This part closes the end of an oval muffler body, 610 mm long when finished. We need 6,000 a year, two per muffler, and there's money for only one drawing die.

The shell is 1.0 sheet, 274 x 134 inside, with noses of 54 radius and crowns of 325.5. Its ends can still be flanged outwards, and the joint may stand 5 mm proud of the shell. An outlet tube of 45 outside passes through at mid-height, 77 behind the middle, at both ends of the body. Once the cap is on, a mandrel expands the tube to 45.8 outside. It must be fixed there gas-tight.

Hangers of 10 mm rod get welded to the cap, near its top and bottom edges. A hook up to 151 mm beyond the body's end carries 160 N. Inside there are gas pulses of 0.3 bar, heat and acid water; outside, road salt.

At 0.3 bar the gas pushes on the cap with 0.03 x 30,300 = 910 N, and the hangers add bending. I take 1.5 aluminised DC01, drawn with 3 mm inside radii, twice the sheet, so that it doesn't tear.

The panel lies 10 mm inside the body's end. A 10 mm rod then fits in the corner between panel and wall and can be welded to both, which passes its load to the rim and not only to the panel.

For the joint I choose a double seam: the cap's flange goes over the shell's hook, down its outside and up under it. It is 9 long and stands 1.5 + 1 + 1.5 = 4 proud, and it saves some 680 mm of hand welding per end.

The outlet's neck is drawn outwards, 7 high with a 45.8 bore, and gives the ring weld an edge. As it sits at mid-height, the same cap turned over fits the other end, so one die does both.

The part in CadQuery (millimetres):

```python
"""End cap. Its flange is rolled over the shell's hook, down its outside and up under it.

The origin is the middle of the panel's inner face; x points to the rear and z out of the body.
"""

from math import atan2, cos, sin, sqrt
import cadquery as cq


def crown(width, height, nose_r):
    """An oval of four tangent arcs: the radius of its flat sides, and half the angle of a nose."""
    reach = width / 2 - nose_r
    radius = (reach**2 + (height / 2) ** 2 - nose_r**2) / (height - 2 * nose_r)
    return radius, atan2(radius - height / 2, reach)


WIDTH = 276
HEIGHT = 136
NOSE_R = 55
SHELL_T = 1
CAP_T = 1.5
SEAM_L = 9
HOOK_R, ROLL_R = (SHELL_T + CAP_T) / 2, SHELL_T + CAP_T
SEAM_CREST = ROLL_R + CAP_T / 2
HOOK_L = SEAM_L - SEAM_CREST - HOOK_R - CAP_T / 2
DRAW_R, COLLAR_H = 3, 7  # inside radius of the pressings and height of their collars
RECESS = 10  # depth of the cap's panel
CAP_WALL = RECESS - DRAW_R - SEAM_CREST
SLIP = 0.4  # play of what slips together before welding
OUTLET_Y, TAIL_D = 77, 42.4
OUTLET_T = 1.5
OUTLET_D = TAIL_D + SLIP + 2 * OUTLET_T

NOSE_ANGLE = crown(WIDTH, HEIGHT, NOSE_R)[1]


def joint(grow=0):
    """Where a nose of the oval meets a flat side."""
    r = NOSE_R + grow
    return WIDTH / 2 - NOSE_R + r * cos(NOSE_ANGLE), r * sin(NOSE_ANGLE)


def oval(grow=0):
    """The shell's outside section, grown all round."""
    x, y = joint(grow)
    return (
        cq.Workplane("XY")
        .moveTo(x, y)
        .threePointArc((0, HEIGHT / 2 + grow), (-x, y))
        .threePointArc((-WIDTH / 2 - grow, 0), (-x, -y))
        .threePointArc((0, -HEIGHT / 2 - grow), (x, -y))
        .threePointArc((WIDTH / 2 + grow, 0), (x, y))
        .close()
    )


inset = SHELL_T + CAP_T + DRAW_R
root = OUTLET_D / 2 + CAP_T + DRAW_R
bend = CAP_T + DRAW_R  # outside radius of the pressings, and the height where they end
mid = sqrt(0.5)  # halfway round a quarter bend

# The flat panel, open for the outlet's collar
panel = oval(-inset).moveTo(OUTLET_Y, 0).circle(root).extrude(CAP_T)

# The rim's section (outward from the shell's skin, along the axis), carried round the oval
lip = bend + CAP_WALL
low = lip - HOOK_L
roll_x = CAP_T / 2
hook_x = roll_x + HOOK_R
skin = cq.Plane(
    origin=(*joint(), 0),
    xDir=(cos(NOSE_ANGLE), sin(NOSE_ANGLE), 0),
    normal=(sin(NOSE_ANGLE), -cos(NOSE_ANGLE), 0),
)
rim = (
    cq.Workplane(skin)
    .moveTo(-inset, 0)
    .threePointArc((-inset + bend * mid, bend - bend * mid), (-SHELL_T, bend))
    .lineTo(-SHELL_T, lip)
    .threePointArc((roll_x, lip + ROLL_R - CAP_T / 2), (CAP_T + SHELL_T, lip))
    .lineTo(CAP_T + SHELL_T, low)
    .threePointArc((hook_x, low - HOOK_R + CAP_T / 2), (CAP_T, low))
    .lineTo(CAP_T, lip)
    .lineTo(0, lip)
    .lineTo(0, low)
    .threePointArc((hook_x, low - HOOK_R - CAP_T / 2), (2 * CAP_T + SHELL_T, low))
    .lineTo(2 * CAP_T + SHELL_T, lip)
    .threePointArc((roll_x, lip + SEAM_CREST), (-SHELL_T - CAP_T, lip))
    .lineTo(-SHELL_T - CAP_T, bend)
    .threePointArc((-inset + DRAW_R * mid, bend - DRAW_R * mid), (-inset, CAP_T))
    .close()
    .sweep(oval(), transition="transformed")
)

# The collar for the outlet
top = CAP_T / 2 + DRAW_R + CAP_T / 2 + COLLAR_H - DRAW_R
collar = (
    cq.Workplane("XZ", origin=(OUTLET_Y, 0, 0))
    .moveTo(root, 0)
    .threePointArc((root - bend * mid, bend - bend * mid), (OUTLET_D / 2, bend))
    .lineTo(OUTLET_D / 2, top)
    .lineTo(OUTLET_D / 2 + CAP_T, top)
    .lineTo(OUTLET_D / 2 + CAP_T, bend)
    .threePointArc((root - DRAW_R * mid, bend - DRAW_R * mid), (root, CAP_T))
    .close()
    .revolve(360, (0, 0), (0, 1))
)

result = panel.union(rim).union(collar)
```
